This cover closes the service opening at the back of a robot's elbow. A fitter takes it off to reach a motor and several plug pairs.

The seat is a flat machined rim on an aluminium casting. Measure u up the seat and v across it from the centre line. The rim's outside runs from u = −24 to 212 mm; its half width is 66 mm at the low end, 73 at u = 90 and 56 at the top. The rim is 16 mm wide all round. M5 threads are at u = 8, v = ±59 and u = 176, v = ±52.

Wiring bulges up to 15 mm above the seat near u = 90, within 30 mm of the centre line. Protection is IP40, in coolant mist. People will lean on it. Nothing outside limits its height. We make 1,000 arms a year, one cover each.

The cover follows the rim's outline, 236 mm long and up to 145 mm wide, so its edge rests on the casting all round. IP40 needs no gasket on a machined seat.

A flat lid would foul the wiring and give under a hand. This is a stepped shell: a low skirt, then a hump whose crown is 49 mm high, with a raised spine to 55 mm. The steps and curves stiffen a wall of about 3 mm, and the hump clears the 15 mm bulge easily.

At 1,000 a year I mould it, in PBT because of the coolant mist. All walls lean inward, so it leaves the mould straight along the seat's normal. The four screws sit in flared wells, 20 mm wide at the floor. There the plastic is 4 mm thick and lies right on the rim, so tightening a screw presses the cover and doesn't bend it.

ABS is the usual plastic for such a cover, but some coolants crack it under stress, as it would be beneath the screw heads and under a leaning hand. PBT resists oils and water-mixed coolants much better and is about as stiff, so the wall stays at about 3 mm. It shrinks more in the mould: about 2%, or nearly 5 mm over the cover's length, against about 1 mm for ABS. The mould is cut for that; the model below has the cover's finished sizes.

PBT also warps more. On the first covers, screwed down, no 1 mm wire may pass under the edge, as IP40 asks.

One test is open: before the mould is cut, strained bars of the chosen PBT must stay sound in the coolant.

The model, in CadQuery:

```python
"""Elbow rear cover, moulded in PBT. The sizes are the finished cover's, without the mould's allowance for shrinkage."""

import math
import cadquery as cq

HATCH = [(-24, 66), (90, 74), (212, 56)]  # along the slope, half width
REAR_COVER_SCREWS = [(u, side * v) for u, v in ((8, 59), (176, 52)) for side in (1, -1)]
COVER_WALL, COVER_SEAT = 3, 4
SCREW_HOLE = 5.5


def hatch_outline(z, inset, top_inset=0):
    (u0, v0), (u1, v1), (u2, v2) = HATCH
    half = [(u0 + inset, v0 - inset), (u1, v1 - inset), (u2 - inset - top_inset, v2 - inset)]
    points = [*((u, -v) for u, v in half), *half[::-1]]
    face = cq.Face.makeFromWires(cq.Wire.makePolygon([cq.Vector(u, v, 0) for u, v in points], close=True))
    face = face.fillet2D(max(24 - inset / 2, 10), [v for v in face.Vertices() if abs(v.X - u1) > 1])
    face = face.fillet2D(250, [v for v in face.Vertices() if abs(v.X - u1) < 1])
    return face.outerWire().moved(cq.Location(cq.Vector(0, 0, z)))


def wells(spots, d, floor, high, flare):
    """The flared wells in which a cover's screws sit."""
    top = d / 2 + (high - floor) * math.tan(math.radians(flare))
    well = cq.Solid.makeCone(d / 2, top, high - floor, cq.Vector(0, 0, floor))
    return cq.Workplane("XY").pushPoints(spots).eachpoint(lambda loc: well.moved(loc), True)


def rear_cover_body(wall=0):
    """A low skirt, on it a hump whose crown falls toward the low end, and along the hump a raised spine."""
    (u0, _), _, (u2, _) = HATCH

    hump = cq.Solid.makeLoft(
        [hatch_outline(z, inset + wall * 1.1, back) for z, inset, back in ((1, 7, 0), (62, 28, 14))], True
    )
    crown = (
        cq.Workplane("XZ", origin=(0, 100, 0))
        .moveTo(u0, 22 - wall)
        .threePointArc((125, 49 - wall), (u2, 39 - wall))
        .lineTo(u2, 70)
        .lineTo(u0, 70)
        .close()
        .extrude(200)
    )
    part = cq.Workplane(obj=hump).cut(crown).faces(">Z").edges().fillet(15 - wall)

    skirt = cq.Solid.makeLoft(
        [hatch_outline(z, inset + wall) for z, inset in ((0, 0), (14 - wall / 2, 1.5), (19 - wall, 7 - wall / 2))], True
    )
    part = part.union(cq.Workplane(obj=skirt))

    back = (
        cq.Workplane("XZ", origin=(0, 50, 0))
        .moveTo(u0, 27 - wall)
        .threePointArc((90, 53 - wall), (168, 53 - wall))
        .tangentArcPoint((u2 - 4 - wall, 13), relative=False)
        .lineTo(u2 - 4 - wall, 5)
        .lineTo(u0, 5)
        .close()
        .extrude(100)
    )
    sides = (
        cq.Workplane("XY", origin=(u2, 0, 0))
        .placeSketch(cq.Sketch().rect(2 * (u2 - u0 - 5 - wall), 70 - 2 * wall).vertices().fillet(16 - wall))
        .extrude(60, taper=8)
    )
    spine = (
        back.intersect(sides)
        .edges()
        .filter(lambda e: e.BoundingBox().zmin > 12 and abs(e.Center().y) > 1 and e.BoundingBox().xlen > 30)
        .fillet(4 - wall)
    )
    part = part.union(spine)

    return part.cut(wells(REAR_COVER_SCREWS, 20 + 2 * wall, COVER_SEAT if not wall else -1, 70, 1.5))


screw_holes = cq.Workplane("XY").pushPoints(REAR_COVER_SCREWS).circle(SCREW_HOLE / 2).extrude(COVER_SEAT)

result = rear_cover_body().cut(rear_cover_body(COVER_WALL)).cut(screw_holes)
```
